The engine of our slope mower breathes and cools through the top of its shroud, right under the lid you are to design. Coordinates in mm from the machine's middle at ground level.

With the deck raised, the shroud's top is at z = 580, at x = 35; a hump can lift it 5 mm more. It draws air through 75 cm² of openings; give it at least 140 cm² through the lid's sides alone. Nothing may stand above z = 700.

The lid's sides end on two brims that lie on the hood's roof at z = 545.5, from y = 235 at the rear, x = -258, to y = 189 at x = 313. At the front, a hinged sill has its top at z = 525. End plates hang beneath the lid on M4 screws: at x = 252, y = 0 and ±110; x = 238, y = ±130; and x = -212, y = 0 and ±110. Rain and branches fall on it. 300 a year.

Height comes first. The inside of the top lies near z = 607 above the shroud, which leaves 27 mm, or 22 mm over a hump, for air to turn into the intake and for the engine to shake.

The lid is one sheet of 1.5 mm DC01 with two bends. The top is 298 mm wide in front and 386 mm behind, and the sides lean outward down to the brims. Leaning sides stiffen the top and shed branches. Toward the front their lower edge steps down to the sill, so that both can be welded.

The air enters through 26 slots in each side, 40 × 8 mm with round ends. That is 52 × 3.06 = 159 cm², twice the shroud's own intake. They lean 22°, and 8.5 mm of metal remains between them. On the sides they take in less rain than in the top.

Eight 4.5 mm holes take the end plates' screws. Slot rims and free edges are broken by 0.3 mm, because hands lift the lid here.

The model, in CadQuery:

```python
"""Lid. The raised top with its two slotted sides."""

import math
import cadquery as cq

SIDES = (-1, 1)  # right, left
CLEAR = {3: 3.4, 4: 4.5, 5: 5.5, 6: 6.6, 8: 9, 10: 11, 12: 13.5}  # clearance holes
EDGE_BREAK = 0.3  # brushed onto both faces of the large blanks before they are folded
SKIN = 1.5
ROOF_Z = 544
ROOF_REAR = -262
LID_FRONT, LID_REAR, LID_FOOT = cq.Vector(286, 149, 608.5), cq.Vector(-235, 193, 604.5), cq.Vector(-258, 232, 547)
BRIM_Z = ROOF_Z + SKIN
BRIM_KNEE = 313
SILL_Z = 521
SILL_REAR = 322
LID_SLOTS, LID_SLOT_PITCH, LID_SLOT_FIRST, LID_SLOT, LID_SLOT_Z, LID_SLOT_LEAN = 26, 17.8, 247, (40, 8), 574, 22
VENT_FOOT_X = 335
LID_SCREW_X, LID_SCREW_Y, LID_CORNER_SCREW = (252, -212), (-110, 0, 110), (238, 130)
SILL_T = 4


def through(a, b, c):
    return cq.Plane(origin=a, xDir=b - a, normal=(b - a).cross(c - a))


def on(plane, x=None, y=None, z=None):
    """The point of a plane that has the two given coordinates."""
    known, normal = cq.Vector(x or 0, y or 0, z or 0), plane.zDir
    free = cq.Vector(*(float(v is None) for v in (x, y, z)))
    return known + free * ((plane.origin - known).dot(normal) / free.dot(normal))


def flip(p):
    """The same corner on the right side."""
    return cq.Vector(p.x, -p.y, p.z)


def set_back(corner, beyond, inward, setback):
    """The point on the edge from corner to beyond where the flat sheet ends and the bend begins."""
    step = beyond - corner
    return corner + step * (setback / step.dot(inward))


LID_TOP = through(LID_FRONT, LID_REAR, flip(LID_FRONT))
LID_SIDE = through(LID_FRONT, LID_FOOT, LID_REAR)
LID_SKIN = cq.Plane(origin=LID_TOP.origin + LID_TOP.zDir * SKIN, xDir=LID_TOP.xDir, normal=LID_TOP.zDir)
FRONT_VENT_SCREWS, REAR_VENT_SCREWS = ([on(LID_SKIN, x=x, y=y) for x, y in row] for row in (
    [(LID_SCREW_X[0], y) for y in LID_SCREW_Y] + [(LID_CORNER_SCREW[0], s * LID_CORNER_SCREW[1]) for s in SIDES],
    [(LID_SCREW_X[1], y) for y in LID_SCREW_Y]))
LID_SCREWS = FRONT_VENT_SCREWS + REAR_VENT_SCREWS
edge = EDGE_BREAK

# The bend between top and side, with the sheet's thickness as its inner radius
bend_way = (LID_REAR - LID_FRONT).normalized()
angle = LID_TOP.zDir.getAngle(LID_SIDE.zDir)
setback = SKIN * math.tan(angle / 2)

# Top
inward = LID_TOP.zDir.cross(bend_way)
top_front = set_back(LID_FRONT, flip(LID_FRONT), inward, setback)
top_rear = set_back(LID_REAR, flip(LID_REAR), inward, setback)
top = (
    cq.Workplane(LID_TOP)
    .polyline([LID_TOP.toLocalCoords(p) for p in (top_front, top_rear, flip(top_rear), flip(top_front))])
    .close()
    .extrude(SKIN)
    .edges("|Y")
    .chamfer(edge)
    .pushPoints([LID_TOP.toLocalCoords(p) for p in LID_SCREWS])
    .hole(CLEAR[4])
)

bend = (
    cq.Workplane(cq.Plane(origin=top_front, xDir=bend_way, normal=bend_way.cross(LID_TOP.zDir)))
    .rect((top_rear - top_front).Length, SKIN, centered=False)
    .revolve(math.degrees(angle), (0, -SKIN, 0), (1, -SKIN, 0))
)

# Side, drawn flat with the first slot at the origin and the bend uppermost
foot = [(LID_FOOT.x, BRIM_Z), (ROOF_REAR + 36, BRIM_Z), (ROOF_REAR + 44, BRIM_Z - 4), (BRIM_KNEE - 11, BRIM_Z - 4), (SILL_REAR - 4, SILL_Z + SILL_T),
        (VENT_FOOT_X + 4, SILL_Z + SILL_T), (VENT_FOOT_X, 541)]
foot = [on(LID_SIDE, x=x, z=z) for x, z in foot]
inward = bend_way.cross(LID_SIDE.zDir)
outline = [set_back(LID_FRONT, foot[-1], inward, setback), set_back(LID_REAR, foot[0], inward, setback), *foot]
along = on(LID_SIDE, x=0, z=LID_SLOT_Z) - on(LID_SIDE, x=1, z=LID_SLOT_Z)
slot_plane = cq.Plane(origin=on(LID_SIDE, x=LID_SLOT_FIRST, z=LID_SLOT_Z), xDir=along, normal=LID_SIDE.zDir)
flat = (
    cq.Workplane("XY")
    .polyline([(p.x, p.y) for p in map(slot_plane.toLocalCoords, outline)])
    .close()
    .pushPoints([(k * LID_SLOT_PITCH, 0) for k in range(LID_SLOTS)])
    .slot2D(*LID_SLOT, angle=90 - LID_SLOT_LEAN)
    .extrude(SKIN)
    .faces("<Z or >Z")
    .edges("not >Y")
    .chamfer(edge)
)
side = cq.Workplane(obj=flat.val().moved(cq.Location(slot_plane))).union(bend)

lid = top.union(side).union(side.mirror("XZ"))

result = lid
```
